The robot's left wheel hangs on a swinging arm, and this is the arm's body. Datum: floor under the axle with the arm up; y backward, x outboard, mm.
- Pivot: (y −54.85, z 31), swinging 28.4°. Chassis seats: half-round and open downward, 31.6 across at x 98–100.4, 32.2 at x 128–130.4; a cradle screwed on from below holds the arm in them.
- Motor on that axis: 27.7 × 38, face at x 139.5, spigot 10, two M2.5 holes at radius 8.
- Gears outboard, in 9.4 of depth: 23.7 across at (−42.5, 38.7), 33.1 at (−23.7, 31.2), both on 3 mm pins; 39.4 at the axle (0, 35). A cover closes them, held by three 2.2 thread-forming screws.
- Axle bush: 14 across, 8 long, inboard.
- Tyre: 70 across, x 115–138.
- Spring hook: 13 N rearward at (146.5, −57.85, 64).
- Optical switch at (140.5, −60, 79) reports the drop.
- Room: x 154.5, and a roof at z 73–75.4. A slot in the roof, x 139–142 and y −58.85 to −27.85, lets the switch's flag through, and its ends stop the swing.

The tyre carries 17 N and peaks at 0.8 N m. Expect dust and grease. 100,000 a year.

Since the motor lies on the pivot, its housing can be the bearing. A sleeve round it, 31.2 to 32.1 mm across, turns in the chassis seats with 0.15 mm of radial play. No separate shaft is needed.

Outboard of the sleeve is an open gear box with a 2 mm floor and 1.8 mm sides, which follow the gears about 1 mm off. Blind holes in the floor locate the two pins, and an inboard boss takes the bush as a press fit. Gear centres depend mainly on this piece, so I choose glass-filled nylon: it is stiff, and grease does it no harm. It is injection moulded in two halves along the axle, with every bore on that line.

A lever rises from the box to the spring. Its 4 mm peg is loaded 5 mm from the root: 13 N × 5 mm gives about 10 MPa. A lip at the peg's tip keeps the hook on. The lever runs on through the roof's slot to z 84 as the flag for the switch, and meets the slot's ends as the arm's stop. With the robot at rest, the stop takes (17 N × 54.85 mm − 13 N × 33 mm) / 43 mm, about 12 N. Backing at the peak of 0.8 N m loads it most: the tyre then pushes with 0.8 N m / 35 mm = 23 N at the floor, 31 mm below the pivot, and the stop takes (17 N × 54.85 mm + 23 N × 31 mm − 13 N × 33 mm) / 43 mm, about 28 N. With the spring's pull that bends the 2 mm lever to about 14 MPa. So one arm does all three jobs.

The model, in build123d:

```python
"""Left gear case."""

import math
from build123d import *

THIN = 1.8
DRAFT, RIB_DRAFT = 1.0, 0.6
BOSS, PILOT, CLEAR = 6.4, 2.3, 3.3  # for thread-forming screws of 2.9
SMALL_BOSS = 5.0
SMALL_PILOT = 1.7
TIGHT = 0.08
SIDES = (1, -1)
STAGES = ((0.5, 12, 46), (0.7, 12, 46), (0.8, 12, 48))  # module, teeth of pinion and wheel
SPACING = [m * (a + b) / 2 for m, a, b in STAGES]
GEAR_PIN = 3.0
GEAR_ROOM = 9.4
CASE_WALL = 2.0
MOTOR_D = 27.7
MOTOR_BOSS = 10.0
MOTOR_HOLES = 8.0
AXLE = (0.0, 35.0)
PIVOT = (-54.85, 31.0)
ARM_X = 141.5
SLEEVE_END = 97.0
ARM_SCREWS = [(-64.6, 27.4), (-40.5, 19), (-20, 52.5)]
LEVER_TOP = 84.0
SPRING_Z = 64.0
SPRING_X = 146.5
SPRING_PEG = 4.0  # the spring's hooks go round one on the arm and one on the chassis
ARM_PEG_Y, PEG_TIP, PEG_LIP = PIVOT[0] - 3, SPRING_X + 3, (2.4, 2.4, 2.0)  # a lip keeps the hook on the arm's peg, which turns in it: reach, width, thickness
CUT = Mode.SUBTRACT
ALONG_X = Plane.YZ  # sketch in y, z; heights are x


def slope(degrees):
    return math.tan(math.radians(degrees))


def polar(centre, radius, degrees):
    return centre[0] + radius * math.cos(math.radians(degrees)), centre[1] + radius * math.sin(math.radians(degrees))


def bearing_of(a, b):
    return math.degrees(math.atan2(b[1] - a[1], b[0] - a[0]))


def chain(runs):
    """A closed wire through corners (p,) and arcs (start, middle, end), with straights between them."""
    edges = []
    for run, following in zip(runs, runs[1:] + runs[:1]):
        if len(run) == 3:
            edges.append(Edge.make_three_point_arc(*run))
        if (Vector(run[-1]) - Vector(following[0])).length > 1e-5:
            edges.append(Edge.make_line(run[-1], following[0]))
    return Wire(edges)


def outline(*corners):
    """A sketch through corners (x, y) or (x, y, radius). Like every sketch here it is a function of its inset."""
    if sum(a[0] * b[1] - b[0] * a[1] for a, b in zip(corners, corners[1:] + corners[:1])) < 0:
        corners = corners[::-1]

    def wire(inset=0.0):
        runs = []
        for k, corner in enumerate(corners):
            here = Vector(corner[:2])
            u, v = (here - Vector(corners[k - 1][:2])).normalized(), (Vector(corners[(k + 1) % len(corners)][:2]) - here).normalized()
            turn, inward = math.atan2(u.cross(v).Z, u.dot(v)), Vector(-u.Y - v.Y, u.X + v.X).normalized()
            here += inward * (inset / math.cos(turn / 2))
            if len(corner) < 3 or not corner[2]:
                runs.append((here,))
                continue
            way = math.copysign(1, turn)
            radius = max(corner[2] - way * inset, 0.2)
            reach = radius * math.tan(abs(turn) / 2)
            runs.append((here - u * reach, here + inward * (way * radius * (1 / math.cos(turn / 2) - 1)), here + v * reach))
        return chain(runs)

    return wire


def hull(*circles):
    """The taut line round circles (x, y, r)."""
    reach = [max(circles, key=lambda c: c[0] * math.cos(math.radians(a)) + c[1] * math.sin(math.radians(a)) + c[2]) for a in range(1, 360, 4)]
    rim = [c for k, c in enumerate(reach) if c != reach[k - 1]]
    normals = [bearing_of(a, b) - math.degrees(math.acos((a[2] - b[2]) / math.dist(a[:2], b[:2]))) for a, b in zip(rim, rim[1:] + rim[:1])]
    return lambda inset=0.0: chain([tuple(polar(c, c[2] - inset, normals[k - 1] + f * ((normals[k] - normals[k - 1]) % 360)) for f in (0, 0.5, 1)) for k, c in enumerate(rim)])


def slot(a, b, width):
    return hull((*a, width / 2), (*b, width / 2))


def lofted(sketch, *levels, on=Plane.XY):
    """The sketch carried through levels (height, inset)."""
    return Solid.make_loft([sketch(inset).moved(on.offset(z).location) for z, inset in levels], ruled=True)


def plate(sketch, z0, z1, inset=0.0, on=Plane.XY):
    """A straight extrusion."""
    return Solid.extrude(Face(sketch(inset).moved(on.offset(z0).location)), on.z_dir * (z1 - z0))


def drafted(sketch, z0, z1, inset=0.0, draft=DRAFT, on=Plane.XY):
    """An extrusion that narrows from z0 to z1."""
    return lofted(sketch, (z0, inset), (z1, inset + abs(z1 - z0) * slope(draft)), on=on)


def turned(centre, *profile, on=Plane.XY):
    """A profile (radius, height) revolved about an upright axis."""
    face = Face(Wire.make_polygon([(r, 0, z) for r, z in profile]))
    return Solid.revolve(face, 360, Axis.Z).moved(on.location * Pos(*centre[:2]))


def post(centre, z0, z1, d, draft=DRAFT, on=Plane.XY):
    """A round boss, d across at its tip z1."""
    return turned(centre, (0, z0), (d / 2 + abs(z1 - z0) * slope(draft), z0), (d / 2, z1), (0, z1), on=on)


def pin(centre, z0, z1, d, on=Plane.XY):
    return Solid.make_cylinder(d / 2, abs(z1 - z0), on).moved(Pos(on.from_local_coords((*centre[:2], min(z0, z1))) - on.origin))


def pilot(centre, z0, z1, d=PILOT, on=Plane.XY):
    """A cored hole for a thread-forming screw that enters at z0, with its lead-in."""
    way = math.copysign(1, z1 - z0)
    return turned(centre, (0, z0), (d / 2 + 0.4, z0), (d / 2, z0 + way * 0.5), (d / 2, z1), (0, z1), on=on)


def add_bosses(places, z0, z1, deep=9.0, d=BOSS, hole=PILOT, on=Plane.XY):
    """Screw bosses from z0 to their tips z1."""
    add([post(p, z0, z1, d, on=on) for p in places])
    add([pilot(p, z1, z1 - math.copysign(deep, z1 - z0), hole, on) for p in places], mode=CUT)


def add_holes(places, z0, z1, d=CLEAR, on=Plane.XY):
    add([pin(p, z0, z1, d, on) for p in places], mode=CUT)


SLEEVE_R = MOTOR_D / 2 + 2.2


def sleeve_r(x):
    return SLEEVE_R - (ARM_X - CASE_WALL - x) * slope(RIB_DRAFT)


def third_corner(a, b, from_a, from_b, way):
    span = math.dist(a, b)
    return polar(a, from_a, bearing_of(a, b) + way * math.degrees(math.acos((from_a**2 + span**2 - from_b**2) / (2 * from_a * span))))


def motor_holes(motor, first):
    return [polar(motor, MOTOR_HOLES, bearing_of(motor, first) + s * 90) for s in SIDES]


WHEEL_FIRST = polar(PIVOT, SPACING[0], 32)
WHEEL_SECOND = third_corner(WHEEL_FIRST, AXLE, SPACING[1], SPACING[2], -1)
ARM = hull((*PIVOT, SLEEVE_R + 0.3), (*WHEEL_FIRST, 15), (*WHEEL_SECOND, 19.6), (*AXLE, 22.7))

inner, outer = ARM_X - CASE_WALL, ARM_X + GEAR_ROOM
y, z = PIVOT
lever = outline((y - 8, z + 12), (y + 9, z + 12), (y + 4, SPRING_Z), (y + 2.6, LEVER_TOP, 2), (y - 4, LEVER_TOP, 2), (y - 4, SPRING_Z))  # takes the spring, and ends as a flag
with BuildPart() as case:
    add(drafted(ARM, outer, inner, on=ALONG_X))
    add([plate(lever, inner, ARM_X, on=ALONG_X), plate(lever, inner, outer, on=ALONG_X) & plate(ARM, inner, outer, -0.3, ALONG_X)])
    add([pin((ARM_PEG_Y, SPRING_Z), inner, PEG_TIP, SPRING_PEG, ALONG_X), plate(slot((ARM_PEG_Y, SPRING_Z), (ARM_PEG_Y - PEG_LIP[0], SPRING_Z), PEG_LIP[1]), PEG_TIP - PEG_LIP[2], PEG_TIP, on=ALONG_X)])
    add([post(PIVOT, inner, SLEEVE_END, 2 * sleeve_r(SLEEVE_END), RIB_DRAFT, ALONG_X), post(AXLE, inner + 1, ARM_X - 10, 17.6, on=ALONG_X)])
    add([drafted(ARM, outer, ARM_X, THIN, on=ALONG_X), post(PIVOT, SLEEVE_END - 1, inner, MOTOR_D + 0.1, 0.5, ALONG_X)], mode=CUT)
    add_bosses(ARM_SCREWS, ARM_X - 1, outer, 8, SMALL_BOSS, SMALL_PILOT, ALONG_X)
    add([pin(PIVOT, 130, 145, MOTOR_BOSS + 0.1, ALONG_X), pin(AXLE, 125, ARM_X - 2, 14 - TIGHT, ALONG_X), pin(AXLE, 125, 145, 10.4, ALONG_X)], mode=CUT)
    add_holes(motor_holes(PIVOT, WHEEL_FIRST), 130, 145, 2.8, ALONG_X)
    add_holes([WHEEL_FIRST, WHEEL_SECOND], ARM_X - 1.1, 145, GEAR_PIN + 0.05, ALONG_X)

result = case.part
```
